The ankle's roll drive turns the foot through one upright bracket at the heel. That bracket is yours.

Datum: the drive flange's face, which looks backward, and the top of the foot plate. The flange's axis is 54 mm up. It has a 12 mm pilot, 2.5 mm high, and six M4 screws on a 22 mm circle. Two 4 mm dowels stand 3 mm out, above and below centre on the same circle. The flange is 34 mm across.

The foot plate has M5 threads 19 mm either side of centre, at 18 and 33 mm behind the flange's face. The shoe's heel ends 55 mm behind it.

Expect 30 N m about the flange's axis at peak, and 1.2 kN upward when the robot stands on one heel. Dust gets in; rain shouldn't. 100 a year.

Two flat faces at right angles, both loaded, make this an angle. I saw it from 7075 angle stock and mill each leg from its outer face, which is far less cutting than from a block.

Both legs are 10 mm thick. If the heel load enters through the plate screws, midway at 25 mm, the upright bends most, just below the flange: 1,200 N × 20 mm / 760 mm³ = 32 MPa. The corner is 56 mm wide, and the upright narrows to a 19 mm radius round the flange, 2 mm more than the flange itself.

The dowels carry the torque if the screws slip: 30 / 0.022 = 1.36 kN each, on 4 × 3 mm, is 114 MPa. That is why I want the hard alloy here. Their holes are 4.03 mm, and the pilot does the centring.

The lower leg ends 40 mm behind the flange's face, well inside the shoe. Its front screws leave nearly 4 mm between head and upright. The model's inner corner is sharp, but the stock's has a fillet: its radius may be 3.5 mm at most, or the heads ride up on it.

The model, in CadQuery:

```python
"""Foot bracket. x points up from the top of the foot plate, and z (UP in the code) backward from the flange's face."""

import math
import cadquery as cq

X = cq.Vector(1, 0, 0)
UP = cq.Vector(0, 0, 1)
HIP = cq.Vector(140, 0, 830)
THIGH = 380
SHIN = 380
HEEL = 31  # ankle roll flange behind the ankle
SOLE, FOOT_PLATE = 8, 8
CLEAR = {2: 2.4, 2.5: 2.9, 3: 3.4, 4: 4.5, 5: 5.5, 6: 6.6, 8: 9}
DOWEL_PLAY = 0.03

HUB = (22, 4, 6)  # circle, thread and count of the flange's screws
PILOT = 12
DOWEL = 4  # two pins between the flange's screws
FOOT_BRACKET_T, FOOT_SCREWS = 10, [(x, y) for x in (-19, 19) for y in (49, 64)]


def outline(plane, *corners):
    """A sketch drawn anticlockwise round corners (u, v) and round ends (u, v, radius); a hollow's radius is negative."""
    discs, tangents = [(cq.Vector(c[0], c[1]), c[2] if len(c) > 2 else 0) for c in corners], []
    for (p, r), (q, s) in zip(discs, discs[1:] + discs[:1]):
        turn = math.atan2(q.y - p.y, q.x - p.x) - math.acos((r - s) / (q - p).Length)
        out = cq.Vector(math.cos(turn), math.sin(turn))
        tangents.append((p + out * r, q + out * s))
    sketch = cq.Workplane(plane).moveTo(tangents[0][0].x, tangents[0][0].y)
    for (_, end), (onward, _) in zip(tangents, tangents[1:] + tangents[:1]):
        sketch = sketch.lineTo(end.x, end.y)
        if (onward - end).Length > 1e-6:
            sketch = sketch.tangentArcPoint((onward.x, onward.y), relative=False)
    return sketch.close()


LEG_B = cq.Plane(origin=(0, 0, 0), xDir=UP, normal=X)  # the lower leg, on x = 0: u runs backward along it, v along -y


def leg(plane, corner, root, *ends):
    """A bracket's leg: as wide as its root across the corner, then out to its round ends."""
    return outline(plane, (0, root[0]), (corner + 1, root[0]), *ends, (corner + 1, root[1]), (0, root[1]))


ANKLE_Z = HIP.z - THIGH - SHIN

t, a = FOOT_BRACKET_T, ANKLE_Z - SOLE - FOOT_PLATE

part = (
    leg(cq.Plane.XY(), t, (-28, 28), (a, 0, 19)).extrude(t)
    .union(leg(LEG_B, t, (-28, 28), (33, -19, 7), (33, 19, 7)).extrude(t))
)

# Pilot bore, screw holes and dowel holes for the output flange
flange = cq.Workplane("XY", origin=(a, 0, 0))
part = (
    part.copyWorkplane(flange).circle(PILOT / 2).cutBlind(t)
    .copyWorkplane(flange).polarArray(HUB[0] / 2, 180 / HUB[2], 360, HUB[2]).circle(CLEAR[HUB[1]] / 2).cutBlind(t)
    .copyWorkplane(flange).polarArray(HUB[0] / 2, 0, 360, 2).circle((DOWEL + DOWEL_PLAY) / 2).cutBlind(t)
)

part = (
    part.copyWorkplane(cq.Workplane(LEG_B))
    .pushPoints([(y - HEEL, -x) for x, y in FOOT_SCREWS])
    .circle(CLEAR[5] / 2)
    .cutBlind(t)
)

result = part
```
